A lead pushed into one of a distribution board's seven connectors has to lift this latch, drop into it and stay until the latch is lifted again. The connector gives it a shelf and, as datum, a stop 8 mm wide that rises 0.8 mm above the shelf; ahead of the stop, two slots 1.7 mm wide at ±5 mm end at 2.45 mm, each with a forward ledge 5 mm under the shelf, and the lead's nose, 5.9 mm wide and 0.6 mm high, comes to rest between 13.4 and 15.6 mm. The latch passes through a flange opening 13.6 mm wide and 2.8 mm high above the shelf, whose front lies at 15 mm in the inlet and at 17.5 mm in the six outlets; a lead may strike its end with 100 N, at -5 to 40 °C, and 35,000 are needed a year.

This is a spring and a catch in one, so it is moulded in PA6 without glass, which can bend often; the grade is flame-retardant. One size serves both kinds of connector.

The body is a frame 16.6 × 13.4 mm and 1.8 mm thick. An opening of 9.1 × 6 mm leaves two side bars that do the bending. Lifting by the nose's 0.6 mm at the lip in front of the recess, 12.8 mm from the root, strains them by 1.5 × 1.8 × 0.6/12.8² = 1.0%. The flange opening allows 1 mm of lift.

A bevel 0.7 mm high under the front edge rides up on the nose, which then drops into a recess 0.65 mm deep.

Two legs with 0.55 mm barbs click under the ledges, and take the pull of the lead. A blow on the front goes through a tab 8 mm wide to the stop instead: 100/(8 × 0.8) = 16 MPa.

The model, in build123d:

```python
"""Plug latch. Two barbed legs click into the connector; the frame springs over the plug's nose, which its recess holds.
X runs forward from 0.95 ahead of the connector's stop; Z runs up from the ledges, 5 under its shelf."""

from math import radians, sin, tan
from build123d import *

PLAY = 0.05  # round a part in its moulded pocket
CONTACT_PITCH = 10
BLOCK_T = 10
LATCH_L, LATCH_W, LATCH_Z, LATCH_EYE, LATCH_TAB = 16.6, 13.4, (BLOCK_T / 2, 6.8), (1.9, 11, 6), (0.9, 8)
LATCH_LIFT = 1
LATCH_LEG = (1.4, 1.5)
LATCH_BARB = 0.55


def about(middle, width):
    return middle - width / 2, middle + width / 2


def bent_line(corners, close=False):
    """Lines through (point, radius) corners, each corner rounded by its own radius."""
    points, stops = [Vector(p) for p, _ in corners], []
    for k, (point, (_, radius)) in enumerate(zip(points, corners)):
        if radius:
            back, on = (points[k - 1] - point).normalized(), (points[(k + 1) % len(points)] - point).normalized()
            half = radians(back.get_angle(on)) / 2
            crown = point + (back + on).normalized() * (radius / sin(half) - radius)
            stops.append([point + back * (radius / tan(half)), crown, point + on * (radius / tan(half))])
        else:
            stops.append([point])
    with BuildLine() as line:
        for stop, following in zip(stops, stops[1:] + stops[:close]):
            if len(stop) == 3:
                ThreePointArc(*stop)
            if (following[0] - stop[-1]).length > 1e-6:
                Line(stop[-1], following[0])
    return line.wire()


def outline(*corners):
    """A polygon; a third number rounds that corner."""
    edge = bent_line([(c[:2], c[2] if len(c) > 2 else 0) for c in corners], close=True)
    with BuildSketch() as sketch:
        make_face(edge.edges())
    return sketch.sketch


def rect(x0, x1, y0, y1, radius=0):
    return outline((x0, y0, radius), (x1, y0, radius), (x1, y1, radius), (x0, y1, radius))


def merged(*shapes, less=()):
    with BuildSketch() as sketch:
        add(list(shapes))
        if less:
            add(list(less), mode=Mode.SUBTRACT)
    return sketch.sketch


def pad(sketches, start, end, draft=0, plane=Plane.XY, mode=Mode.ADD):
    """Extrudes sketches from one level of a plane to another; with draft they narrow on the way."""
    level = plane.offset(start)
    way = level.z_dir * (1 if end > start else -1)
    faces = [level * face for sketch in (sketches if isinstance(sketches, list) else [sketches]) for face in sketch.faces()]
    faces = [face if face.normal_at().dot(way) > 0 else -face for face in faces]
    if draft:
        add([tapered(face, way * abs(end - start), draft) for face in faces], mode=mode)
    else:
        extrude(faces, amount=abs(end - start), dir=way, mode=mode)


def tapered(face, way, angle):
    with BuildPart() as prism:
        extrude(face, amount=way.length, dir=way.normalized())
        walls = [f for f in prism.faces() if abs(f.normal_at().dot(way.normalized())) < 0.5]
        draft(walls, Plane(face.center(), z_dir=way), angle)
    return prism.solid()


def pocket(sketches, start, end, draft=0, plane=Plane.XY):
    pad(sketches, start, end, draft, plane, Mode.SUBTRACT)


(low, high), (leg, width), half = LATCH_Z, LATCH_LEG, LATCH_W / 2
hook = outline((0, low), (0, -1.2), (leg - 0.4, -1.2), (leg + LATCH_BARB, -0.35), (leg + LATCH_BARB, -PLAY), (leg, -PLAY), (leg, low))
with BuildPart() as piece:
    pad(merged(outline((0, -half, 0.5), (LATCH_L, -half, 2), (LATCH_L, half, 2), (0, half, 0.5)), rect(-LATCH_TAB[0], 0, *about(0, LATCH_TAB[1])),
               less=[rect(*LATCH_EYE[:2], *about(0, LATCH_EYE[2]), 0.4)]), low, high)
    for y in about(0, CONTACT_PITCH):
        pad(hook, *about(y, width), plane=Plane.XZ)
    pocket(rect(LATCH_L - 4.2, LATCH_L - 1.9, *about(0, LATCH_EYE[2])), low, low + LATCH_LIFT - 0.35)
    pocket(outline((LATCH_L - 1.2, low), (LATCH_L, low), (LATCH_L, low + 0.7)), *about(0, LATCH_EYE[2]), plane=Plane.XZ)

result = piece.part
```
